In a night-vision camera, infrared lamps sit on a board beside the lens and the light sensor, and this piece must keep their stray light from both. It fills a 2.1 mm gap between the lamp board and a flat land on the face. With the lens axis as datum, the lens is 12 mm across in the gap but has a 14 mm nose that is pushed through from behind; the sensor's sleeve, 4.6 mm across, stands 11.5 mm above; the lamps' windows begin 11.3 mm to each side, and the board ends 6.5 mm below. The lens passes the board in a notch 15.2 mm wide, which is open at the bottom and has a square top 7.6 mm above the axis, with 1 mm radii in its corners. Gap and boards vary by a few tenths, nothing moves in use, and 60,000 are needed a year.

A soft filler closes a gap that varies, where a moulded wall would either leave a slit or push on the board. Black foam 3 mm thick is squeezed to 2.1 mm, about 30%, so it still seals if the gap grows by a few tenths. It is die-cut from self-adhesive strip and stuck to the board before the board goes in.

The outline wraps a 20.4 mm round at the lens and a 10.8 mm round at the sensor. That leaves about 3 mm of foam beside each and stays clear of the lamps' windows. The opening is 14 mm at the lens, so the nose passes, and 4.6 mm at the sensor, so the foam closes on its sleeve. A 3 mm slot joins the two into one cut-out.

On a board with the square-topped notch the foam laps 2.6 mm beside the lens, but only 0.45 mm at the notch's upper corners, where a ring stuck on half a millimetre askew leaves a slit. Wider foam would overhang the land on the face, which ends 0.3 mm outside the ring, and would hardly be squeezed there. The board's designer is therefore asked to round the notch's top to a radius of 7.6 mm about the lens axis, which must be done before boards and foam are made. The nose keeps its 0.6 mm of room, and the foam, 10.2 mm in radius, then laps at least 2.6 mm there too. The foam is drawn for that notch.

The foam stops 5.5 mm below the lens axis, short of the board's edge. The ring is therefore open at the bottom, where there are no lamps. They stand higher than the foam's ends, so no straight ray from them gets in there, but scattered light can, through an opening 8.7 mm wide. Whether it veils the picture is still to be tried, in the dark with the lamps on.

The part in CadQuery (millimetres):

```python
"""Foam ring. Keeps the infrared light from the lens and from the light sensor.

Drawn unsqueezed, with y upward and the lens axis at x = 0, y = 49.5. The face at z = 0 sticks to the lamp board,
whose notch is to have a round top, 7.6 in radius about the lens axis, so that the foam laps it by 2.6.
"""

import math
import cadquery as cq

LENS_Z = 49.5
LENS_D = 14
SENSOR_Z = 61
SENSOR, SLEEVE = (3, 5.6), (4.6, 6)  # the light sensor and its black sleeve, across and long
FOAM_D = 21
FOAM_LOBE = 11.4
FOAM_T = 3
FOAM_Z = 44


def polar(r, degrees):
    return r * math.cos(math.radians(degrees)), r * math.sin(math.radians(degrees))


def keyhole(more):
    """One opening round the lens and the light sensor's sleeve."""
    return (
        cq.Workplane("XY")
        .moveTo(0, LENS_Z)
        .circle(LENS_D / 2 + more)
        .extrude(FOAM_T)
        .moveTo(0, SENSOR_Z)
        .circle(SLEEVE[0] / 2 + more)
        .extrude(FOAM_T)
        .moveTo(0, (LENS_Z + SENSOR_Z) / 2)
        .rect(SENSOR[0], SENSOR_Z - LENS_Z)
        .extrude(FOAM_T)
    )


def foam_outline(less=0):
    """Round the lens and the light sensor, and cut off 5.5 below the lens axis."""
    r0, r1 = FOAM_D / 2 - less, FOAM_LOBE / 2 - less
    tangent = math.degrees(math.asin((r0 - r1) / (SENSOR_Z - LENS_Z)))
    x0, y0 = polar(r0, tangent)
    x1, y1 = polar(r1, tangent)
    foot = math.sqrt(r0**2 - (LENS_Z - FOAM_Z) ** 2)
    return (
        cq.Workplane("XY")
        .moveTo(foot, FOAM_Z)
        .threePointArc((r0, LENS_Z), (x0, LENS_Z + y0))
        .lineTo(x1, SENSOR_Z + y1)
        .threePointArc((0, SENSOR_Z + r1), (-x1, SENSOR_Z + y1))
        .lineTo(-x0, LENS_Z + y0)
        .threePointArc((-r0, LENS_Z), (-foot, FOAM_Z))
        .close()
    )


result = foam_outline(0.3).extrude(FOAM_T).cut(keyhole(0))
```
